A robot joint has an open groove all round it, where a spanner reaches the bolts. Something has to bridge that groove and carry a stretched rubber ring on top, without the rubber sagging in.

Measure from the step on the housing. A lip 145.2 mm across runs from 0 to 1.5 mm; the open groove follows, up to 8.0 mm; there the side of a turning rim begins, 149 mm across. The housing behind the step is 150 mm across, and the rubber needs at least 1 mm of that height all round.

The rim turns at up to 120°/s and may touch the piece now and then. It goes on last, when the joint is closed at both ends, and comes off at each service. Dust and splashes outside; no load but the rubber's squeeze. 3,000 a year.

Since the joint is already closed, an endless stiff ring can't get there. This is a strip, wrapped round the lip and held by the rubber.

PTFE suits the turning rim: where they touch, at 0.0745 × 2.09 = 0.16 m/s, it slides dry. It also bends easily round the lip. The strip is cut from 1 mm sheet, with no mould to pay for.

At 7.7 mm wide it stands against the step, rests on the 1.5 mm lip, bridges the groove and stops 0.3 mm short of the rim. Wrapped, it is 147.2 mm outside, which leaves 1.4 mm a side for the rubber below the housing's surface. Its ends stay 2° apart, about 2.6 mm, so they can't overlap and lift the rubber.

The model, in build123d:

```python
"""Large slide ring. A strip that is wrapped into the groove once the bolts are tight."""

import math
from types import SimpleNamespace as Sizes
from build123d import *

WRIST_OFFSET = 163.9  # axis 5 beside axis 1
WRIST_STEP = 115.7  # from one wrist axis to the next but one
ELBOW_OFFSET = 130  # upper tube to forearm tube
SLANT = 18  # of the housing's rim
LIP = 1.5  # step that carries the slide ring
SLIDE_T = 1
SLIDE_GAP = 2  # degrees between the strip's ends
COVER_T = 1.5
BEARING_W = 7
SHIELD = Sizes(t=4, spigot=2, lip=1.5)
SNAP_RING = Sizes(wide=2.3, deep=0.6, groove=1.3, land=1.2, gap=30)
SEAL_CUP = Sizes(t=1.2, hub=2, seal=4)
STAR = Sizes(t=1.5, arms=6, arm=5, above=1.3)
BRAKE_WASHER = Sizes(t=0.8, tab=1.4, slot=4, play=0.25)
SPRING_ROOM = 0.3  # from the fitted disc spring to flat
DISC_H = 2.8
BOARD = Sizes(t=1.6, above=13, hole=19, notch=15, peg=3)
SINK = Sizes(t=3, above=3, hub=30)
MAGNET_RING = Sizes(d=29, track=2.5, hub=23, h=7.5, above=1.5, screw=3)
OPTIC = Sizes(deep=5.1, wide=4, h=1.7, gap=1.2, inset=3, lines_per_inch=212)
ARM_KIT = Sizes(name="Arm", journal=25, bearing=6805, bearing_d=37, pin_at=33, star_hub=46, disc=44, disc_bore=23, washer=42, groove=23.9)


def module(**sizes):
    """A joint module. Its origin is where the joint's axis, z, meets the port's, x; the output looks down, the cap up."""
    m = type("Module", (), sizes)
    m.r = m.d / 2
    m.port_r = m.r - 0.5
    m.ring_d = m.d + 0.2
    m.lip_d = m.ring_d - 2 * (COVER_T + SLIDE_T)
    m.ring_w = LIP + m.groove - 0.3
    m.z_front = -m.out + m.rim + m.groove
    m.z_gear = -m.out + m.hub
    m.z_ring = m.z_gear + m.gear.screw + 1
    m.z_brim = m.z_gear + m.gear.long
    m.z_floor = m.z_brim + m.bulkhead
    m.z_stack = m.z_brim + 2 + m.motor.ends
    m.z_stack_end = m.z_stack + m.motor.stack
    m.z_seat = m.z_stack_end + m.motor.ends + 1.5 + SHIELD.spigot
    m.z_shield = m.z_seat + SHIELD.t
    m.z_front_bearing = m.z_gear + 1 - BEARING_W
    m.z_rear_bearing = m.z_shield - SHIELD.lip - BEARING_W
    m.z_boss = m.z_rear_bearing - SNAP_RING.groove - SNAP_RING.land
    m.z_seal = m.z_brim - SEAL_CUP.seal
    m.z_star = m.z_shield + STAR.above
    m.z_slot = m.z_star - BRAKE_WASHER.t - 0.5
    m.z_spring = m.z_star + STAR.t + BRAKE_WASHER.t
    m.z_clip = m.z_spring + m.spring.t + SPRING_ROOM
    m.z_board = m.z_shield + BOARD.above
    m.z_disc = m.z_board - OPTIC.h - OPTIC.gap - DISC_H
    m.z_sink = m.z_board + BOARD.t + SINK.above
    m.z_deck = m.z_sink + SINK.t
    m.z_tube_end = m.z_deck + MAGNET_RING.above + MAGNET_RING.h
    m.z_cap_boss = m.z_deck + m.cap_post
    m.z_rim = m.r * (1 - math.tan(math.radians(SLANT)))
    m.shield_bore = m.motor.d - 2
    m.sleeve_d = m.motor.d + 2 * m.wall + 1
    m.board_r = m.post_at + m.post + 1.5
    return m


LARGE = module(
    name="Large", d=150, out=89.3, port=WRIST_OFFSET - WRIST_STEP + ELBOW_OFFSET - 89.3, top=88, blend=12, nose=5, rim=5, groove=6.5,
    wall=4.5, hub=17, seal=5, bulkhead=13, pilot=112, kit=ARM_KIT, shaft_bore=21, shaft_seal=Sizes(bore=40, d=50),
    seam=Sizes(screw=6, long=16, n=12, pcd=130),
    gear=Sizes(frame=32, d=142, long=42, teeth=81, spline=110, face=15, race=104, roller=9, bore=36, screw=5, pcd=132, n=12, bolt=45, out_pcd=98, out_bolt=20, bears=(281, 841), grams=(1400, 200, 950, 350)),
    motor=Sizes(d=85, stack=34, ends=5.5, gap=63, bore=51, torque=3.4, amps=15, wire="AWG14", pins="VWU", grams=(520, 140, 249)), spring=Sizes(t=0.7, free=1.9, newtons=400),
    post=4, post_at=60, posts=(45, 135, 225, 315), cap_post=34, brake_angle=270, lead_angle=-22, wing=(42, 30), rated=270, peak=330, speed=120,
    leads=(100, 23, 45), tails=(41, 35), lead_top=37, sockets=Sizes(tube=(40, 105), port=(40, 72), motor=(42, -22), brake=(36, 246), encoder=(44, 151)),
    cans=((56, 159), (56, 173), (56, 187), (56, 201), (39, 293)), pegs=((32.5, -21), (47.2, -14.7)))


def corners(outline):
    """An outline of (diameter, z) or (diameter, z, chamfer) as points (radius, z)."""
    points, out = [Vector(row[0] / 2, row[1]) for row in outline], []
    for k, row in enumerate(outline):
        here, sides = points[k], (points[k - 1], points[(k + 1) % len(points)])
        out += [here + (side - here).normalized() * row[2] for side in sides] if len(row) > 2 else [here]
    return [(p.X, p.Y) for p in out]


def half_section(outline):
    with BuildSketch(Plane.XZ) as section:
        with BuildLine():
            Polyline(corners(outline), close=True)
        make_face()
    return section.sketch


def ring_outline(bore, d, z0, z1):
    return [(bore, z0), (d, z0), (d, z1), (bore, z1)]


m = LARGE

with BuildPart() as ring:
    revolve(half_section(ring_outline(m.lip_d, m.lip_d + 2 * SLIDE_T, 0, m.ring_w)), Axis.Z, 360 - SLIDE_GAP)

result = ring.part
```
